Eight supports hold the upper deck of a mobile robot 121 mm above its chassis plate, which makes 1,600 a year. Each stands upright on the flat, weldable steel plate and meets the deck's underside, where an M8 screw comes down on the support's axis and reaches 15 mm below its top. The four under the robot's arm work hardest: when the stretched arm stops, each is pressed with up to 1,600 N or pulled with 1,000 N.

A length of 25 mm round S235 bar does this. A tube would be lighter but would need a threaded plug, and at 1,600 a year I'd rather make one piece in one short lathe job: face to 121 mm, chamfer the top by 0.5 and tap. The outside stays as drawn bar, and the plain lower end is welded to the chassis plate.

The M8 thread is 18 mm deep, 3 more than the screw needs, and has 8.5 mm of steel round it. Load hardly matters. Pressed, the section round the thread carries 1,600/441 = 4 MPa; pulled, the screw sees 1,000/36.6 = 27 MPa. What counts is that all eight are equally long, so that the deck lies flat on them.

The part in build123d (millimetres):

```python
"""Deck post."""

from build123d import *

PITCH = {2.5: 0.45, 3: 0.5, 4: 0.7, 5: 0.8, 6: 1.0, 8: 1.25, 10: 1.5, 12: 1.0}  # coarse threads, but for M12, which is a fine one
WAIST_Z = 191
DECK_Z = 317
DECK_T = 5
POST_D = 25


def outline(points, plane=Plane.XY):
    return plane * Face(Wire.make_polygon(points))


def half_section(points):
    """The (r, z) outline of a round piece, to be revolved about z."""
    return outline(points, Plane.XZ)


def cut_holes(places, points):
    with Locations(*places):
        add(Solid.revolve(half_section(points), 360, Axis.Z), mode=Mode.SUBTRACT)


def tapped_blind(places, m, depth):
    core, floor = (m - PITCH[m]) / 2, depth + 3 * PITCH[m]
    cut_holes(places, [(0, 0.01), (m / 2, 0.01), (m / 2, -depth), (core, -depth), (core, -floor), (0, -floor - 0.6 * core)])


def turned(profile):
    outside, inside = profile
    return half_section(outside + inside[::-1])


def deck_post_profile():
    height, r = DECK_Z - DECK_T - WAIST_Z, POST_D / 2
    return [(r, 0), (r, height - 0.5), (r - 0.5, height)], [(0, 0), (0, height)]


with BuildPart() as post:
    revolve(turned(deck_post_profile()), Axis.Z)
    tapped_blind([Pos(0, 0, DECK_Z - DECK_T - WAIST_Z)], 8, 18)

result = post.part
```
